Five sliding vanes in a 34 mm rotor drive an air sander, and this ring forms the chamber wall that they sweep at up to 10,000 rpm. It fits a 46 mm housing bore on the rotor's axis, clamped between two end plates 18 mm apart. The vanes are 8.2 mm wide, and half of that must always stay in the rotor. Angles count from the inlet, a 5 mm hole in the upper plate at 18.5 mm radius; the rotor turns toward negative angles. A 2 mm pin from the upper plate, at 60 degrees and 20 mm radius, enters 5 mm. The housing's three exhaust ports lie at mid-height at −110, −165 and −220 degrees. The air comes at 5 bar. A year's run is 300.

Vane tips rub here at about 20 m/s, so I choose cast iron, whose graphite helps it to run against them. Continuously cast bar is dense and turns well. The chamber is a 38 mm bore set 1.9 mm off centre toward −120 degrees. It passes the rotor with 0.1 mm at 60 degrees and stands 3.9 mm off opposite, so 4.3 mm of each vane stays in its slot. The wall is then 2.1 mm at its thinnest and 5.9 mm at its thickest, and the pin's hole sits in the thick part. The 5 mm inlet hole runs half-way down and breaks into the bore, feeding the chamber as it grows. Three 7 mm holes meet the exhaust ports, so that each chamber stays open for most of the time that it shrinks. The eccentric bore and inlet are milled after turning.

CAD program (CadQuery, mm):

```python
"""Air motor liner."""

import math
import cadquery as cq


def polar(radius, angle):
    return radius * math.cos(math.radians(angle)), radius * math.sin(math.radians(angle))


SLIP = 0.03
MOTOR_BORE = 46
LINER_H = 18
LINER_BORE = 38
LINER_SHIFT, INLET_R, LINER_PIN = polar(1.9, -120), 18.5, polar(20, 60)
EXHAUST_ANGLES = (-110, -165, -220)  # each chamber stays open for most of the time that it shrinks


def radial(radius, angle, z):
    """The plane that looks outward from a round face, its Y along the axis."""
    return cq.Plane(origin=(*polar(radius, angle), z), xDir=(*polar(1, angle + 90), 0), normal=(*polar(1, angle), 0))


def blind_hole(x, y, d, depth):
    """A hole down from the top of the liner, with the drill's point."""
    return (
        cq.Workplane("XZ", origin=(x, y, LINER_H))
        .polyline([(0, 0), (d / 2, 0), (d / 2, -depth), (0, -depth - 0.3 * d)])
        .close()
        .revolve(360, (0, 0), (0, 1))
    )


result = (
    cq.Workplane("XY")
    .circle((MOTOR_BORE - SLIP) / 2)
    .extrude(LINER_H)
    .faces("<Z or >Z")
    .edges()
    .chamfer(0.3)
    .faces(">Z")
    .workplane(origin=(0, 0, LINER_H))
    .center(*LINER_SHIFT)
    .hole(LINER_BORE)
    .cut(blind_hole(INLET_R, 0, 5, LINER_H / 2))
    .cut(blind_hole(*LINER_PIN, 2.1, 6))
)

for angle in EXHAUST_ANGLES:
    exhaust = cq.Workplane(radial(MOTOR_BORE / 2, angle, LINER_H / 2)).circle(7 / 2).extrude(-6)
    result = result.cut(exhaust)
```
